Design the column that carries a sprue picker's swinging beam; 800 a year. Datum: centre of the swivel joint's top face, x rearward, z up.

- Swivel: a 60 mm spigot enters 8 mm, with four M8 screws at x, y = ±13; 8 mm stop pin at radius 40, 135° from x.
- Beam shaft: along x at z = 370, in two 52 × 15 mm bearings with outer faces at x = -61 and 76. Each has an 80 mm cap with four M4 screws at radius 32.
- Stop collar: 76 mm bore, 13.5 wide, turns round the rear end.
- Swing cylinder: M12 stud at x = 62, z = 25; 750 N.
- Boxes: flat on y = ±50, M5 screws. Near, on y = -50, (x, z): (-43, 336), (-27, 336), (37, 336), (-38, 67), (-40, 145). Far: (±36, 123), (±36, 335). Leads cross at z = 150 through 30 mm grommets; another leaves rearward at z = 255, 12 mm grommet.

A jam puts 230 N m on the bearings. Keep it light.

The column has to be light, hollow for the leads and accurate at the bearings. I make it a sand casting in A356, as 800 a year pays for a pattern and core box but not for a die.

The section is 120 × 100 mm with 7 mm walls. Even the full 230 N m on 98,000 mm³ gives under 3 MPa, so casting sets the wall, not strength. The sides part at y = 0 and the end faces lean 1.2° for draft.

Both bearings sit in one 52 mm bore that is cut straight through in one setting, so they line up. The core relieves the middle and leaves a land about 19 mm long at each end. The rear end is turned to 76 mm as the collar's seat.

The floor is 28 mm thick. Above the 8 mm spigot recess, 20 mm remain for the M8 threads. The core steps back beside the cylinder's stud, to leave metal round its M12 thread. Two 40 mm windows let the leads cross and also carry the core.

The model, in build123d:

```python
"""Upright. The swivel joint's top face lies at z = 155, so every height here is 155 more than in the brief."""

import math
from functools import cache
from build123d import *

X, Y, Z = Vector(1, 0, 0), Vector(0, 1, 0), Vector(0, 0, 1)
CUT, KEEP = Mode.SUBTRACT, Mode.INTERSECT
LOW = (Align.CENTER, Align.CENTER, Align.MIN)
PITCH = {3: 0.5, 4: 0.7, 5: 0.8, 6: 1, 8: 1.25, 10: 1.5, 12: 1.75, 16: 2}
PIN_UNDER = 0.02
DRAFT, STOCK, CAST_R, LEAD = 1.2, 2, 2, 0.5  # castings' draft, machining stock and inside radius; lead-in chamfers
COLUMN_L, COLUMN_W, COLUMN_R, WALL = 120, 100, 8, 7
SWIVEL_Z = 155
SPIGOT_D = 60
SPIGOT_IN = 8
SPIGOT_SCREWS = [(x, y) for x in (-13, 13) for y in (-13, 13)]
STOP_R = 40
STOP_PIN_D = 8
SWING_Z = 525
HEAD_FRONT, HEAD_BACK, HEAD_D, BASE_T = -61, 76, 82, 28
BEARING_D = 52
BEARING_W = 15
CAP_SCREWS = [(32 * math.cos(a), 32 * math.sin(a)) for a in (math.radians(45 + 90 * k) for k in range(4))]
WINDOW_Z, WINDOW_D = 305, 40  # cable way from the control box to the valves
LEAD_Z, LEAD_HOLE = 410, 12  # the home switch's lead leaves in the middle of the back wall, and so reaches either side
PIVOT_DROP = 345
PIVOT_Z = SWING_Z - PIVOT_DROP
PIVOT_PAD = 62
HOME_SEAT = 76
HOME_RING = 100
HOME_T = 13.5
HOME_PLAY = 0.1
BOX_SCREWS = [(-43, 491), (-27, 491), (37, 491), (-38, 222), (-40, 300)]
TRAY_SCREWS = [(x, z) for x in (-36, 36) for z in (278, 490)]


def turned(point, degrees):
    a = math.radians(degrees)
    return point[0] * math.cos(a) - point[1] * math.sin(a), point[0] * math.sin(a) + point[1] * math.cos(a)


def at(point, way, across=None):
    """A place whose z points along way."""
    way = Vector(way)
    return Plane(point, x_dir=across or (Y if abs(way.X) > 0.9 else X), z_dir=way).location


def block(x0, x1, y0, y1, z0, z1, mode=Mode.ADD):
    with Locations(((x0 + x1) / 2, (y0 + y1) / 2, (z0 + z1) / 2)):
        Box(abs(x1 - x0), abs(y1 - y0), abs(z1 - z0), mode=mode)


def boss(points, way, d, length, mode=Mode.ADD):
    with Locations(*[at(p, way) for p in points]):
        Cylinder(d / 2, length, align=LOW, mode=mode)


def hole(points, way, d, depth, lead=0):
    boss(points, way, d, depth, CUT)
    if lead:
        with Locations(*[at(p, way) for p in points]):
            Cone(d / 2 + lead, d / 2, lead, align=LOW, mode=CUT)


def tapped(points, way, d, depth):
    """A blind tapped hole; its drill goes three pitches deeper."""
    hole(points, way, d, depth)
    hole(points, way, d - PITCH[d], depth + 3 * PITCH[d])


def outline(plane, points, radius=0):
    """A polygon with rounded corners; a third number of a point is its own radius."""
    with BuildSketch(plane) as sketch:
        with BuildLine():
            Polyline(*[p[:2] for p in points], close=True)
        make_face()
        for p in points:
            if r := p[2] if len(p) > 2 else radius:
                fillet(sketch.vertices().sort_by_distance((*p[:2], 0))[0], r)
    return sketch.sketch


def inside_corners(solid):
    """The edges along which two faces meet in a hollow corner."""
    sides = {}
    for face in solid.faces():
        for edge in face.edges():
            sides.setdefault(edge, []).append(face.normal_at(edge @ 0.5))
    return [edge for edge, n in sides.items() if len(n) == 2 and n[0].dot(n[1]) < 0.9 and solid.is_inside(edge @ 0.5 + (n[0] - n[1]).normalized() * 0.05)]


def mirrored(points):
    return [*points, *[(-p[0], *p[1:]) for p in reversed(points) if p[0]]]


def arch(radius, z0):
    """The upright seen along x: straight sides and a round top."""
    with BuildSketch(Plane.YZ) as sketch:
        with Locations((0, SWING_Z)):
            Circle(radius)
        with Locations((0, (SWING_Z + z0) / 2)):
            Rectangle(2 * radius, SWING_Z - z0)
    return sketch.sketch


def wedge_plan(x0, x1, half, radius=0):
    """A plan whose end faces lean in from the parting at y = 0."""
    lean = half * math.tan(math.radians(DRAFT))
    return [(x0, 0, 0), (x0 + lean, -half, radius), (x1 - lean, -half, radius), (x1, 0, 0), (x1 - lean, half, radius), (x0 + lean, half, radius)]


@cache
def upright_outside():
    half, r = COLUMN_L / 2, COLUMN_W / 2
    with BuildPart() as barrel:
        boss([(-100, 0, SWING_Z)], X, HEAD_D, 200)
        extrude(outline(Plane.XY, wedge_plan(HEAD_FRONT - STOCK - 1, HEAD_BACK + STOCK + 1, r)), 2 * SWING_Z, dir=Z, mode=KEEP)
    with BuildPart() as pad:
        boss([(0, 0, PIVOT_Z)], X, 32, 100)
        extrude(outline(Plane.XY, wedge_plan(0, PIVOT_PAD + STOCK, r)), SWING_Z, dir=Z, mode=KEEP)
    with BuildPart() as part:
        extrude(outline(Plane.XY, wedge_plan(-half, half, r, COLUMN_R)), 2 * SWING_Z, dir=Z)
        extrude(arch(r, 0), 100, both=True, mode=KEEP)
        lean = 2 * r * math.tan(math.radians(DRAFT))
        extrude(outline(Plane.YZ, mirrored([(0, SWIVEL_Z - STOCK - 1), (2 * r, SWIVEL_Z - STOCK - 1 + lean), (2 * r, -1)])), 100, both=True, mode=CUT)
        add(barrel.part)
        add(pad.part)
        fillet([e for e in inside_corners(part.solid()) if e.center().X > 0], CAST_R)
    return part.part


@cache
def upright_core():
    """The room inside, with its prints through the bearing bore and the two cable windows."""
    half, r = COLUMN_L / 2 - WALL, COLUMN_W / 2 - WALL
    with BuildPart() as part:
        extrude(outline(Plane.XY.offset(SWIVEL_Z + BASE_T + 14), wedge_plan(-half, half, r, 5)), SWING_Z, dir=Z)
        extrude(arch(r, 0), 100, both=True, mode=KEEP)
        with BuildSketch(Plane.XY.offset(SWIVEL_Z + BASE_T)):
            with Locations((-8, 0)):
                RectangleRounded(2 * half - 18, 2 * r - 1, 5)
        extrude(amount=15)
        fillet(part.edges().group_by(Axis.Z)[0], CAST_R)
        boss([(HEAD_FRONT + BEARING_W + 4, 0, SWING_Z)], -X, HEAD_D - 6, 40, CUT)
        boss([(-100, 0, SWING_Z)], X, BEARING_D - 6, 215)
        boss([(0, 0, SWING_Z)], X, BEARING_D + 6, HEAD_BACK - BEARING_W - 4)
        boss([(0, -r - 30, WINDOW_Z)], Y, WINDOW_D, 2 * r + 60)
    return part.part


side = COLUMN_W / 2
with BuildPart() as part:
    add(upright_outside())
    add(upright_core(), mode=CUT)
    block(HEAD_FRONT, HEAD_BACK, -100, 100, SWIVEL_Z, 2 * SWING_Z, KEEP)
    hole([(PIVOT_PAD, 0, PIVOT_Z)], X, 34, 10)
    with BuildSketch(Plane((HEAD_BACK, 0, SWING_Z), x_dir=Y, z_dir=X)):
        Circle(HOME_RING / 2)
        Circle((HOME_SEAT - 0.05) / 2, mode=CUT)
    extrude(amount=-HOME_T - 2 * HOME_PLAY, mode=CUT)  # seat of the stop collar
    hole([(HEAD_FRONT, 0, SWING_Z)], X, BEARING_D, HEAD_BACK - HEAD_FRONT, 1)
    hole([(HEAD_BACK, 0, SWING_Z)], -X, BEARING_D, 2, 1)
    tapped([(HEAD_FRONT, y, SWING_Z + z) for y, z in CAP_SCREWS], X, 4, 10)
    tapped([(HEAD_BACK, y, SWING_Z + z) for y, z in CAP_SCREWS], -X, 4, 10)
    tapped([(PIVOT_PAD, 0, PIVOT_Z)], -X, 12, 21)
    hole([(0, 0, SWIVEL_Z)], Z, SPIGOT_D, SPIGOT_IN, 1)
    hole([(x, y, SWIVEL_Z) for x, y in SPIGOT_SCREWS], Z, 8, BASE_T + 1)
    hole([(*turned((STOP_R, 0), 135), SWIVEL_Z)], Z, STOP_PIN_D - PIN_UNDER, 13, LEAD)
    hole([(COLUMN_L / 2, 0, LEAD_Z)], -X, LEAD_HOLE, WALL + 1)
    hole([(x, -side, z) for x, z in BOX_SCREWS], Y, 5, WALL + 1)
    hole([(x, side, z) for x, z in TRAY_SCREWS], -Y, 5, WALL + 1)

result = part.part
```
